A drone lands on two horizontal skid tubes, 22 mm in diameter. I need a soft foot for each tube end, 800 a year, so that the craft doesn't slide or ring on hard ground.

From the tube's end inward there is 195 mm of bare tube before a leg joint begins. That joint reaches 13.7 mm below the tube's axis and must not touch a flat floor. In a hard landing one foot may take about 390 N. The feet get wet and scuffed, and the user should be able to replace them in the field, after pulling the plug from the tube's end.

It only has to cushion and grip, so a length of extruded foam tube does the job, with no mould to pay for. I cut it 185 mm long, which leaves 10 mm before the joint when it's flush with the tube's end.

The bore is 21 mm on a 22 mm tube. That stretch holds the sleeve without glue, and a worn one pulls off by hand. The outside is 46 mm, so the tube's axis rides 23 mm above the floor and the joint clears it by 9.3 mm before the foam gives. How far it sinks under 390 N depends on the foam's grade and should be tried.

CAD program (CadQuery, mm):

```python
"""Skid sleeve."""

import cadquery as cq

FOAM_D = 46
FOAM_BORE = 21
FOAM_L = 185

result = cq.Workplane("XY").circle(FOAM_D / 2).circle(FOAM_BORE / 2).extrude(FOAM_L)
```
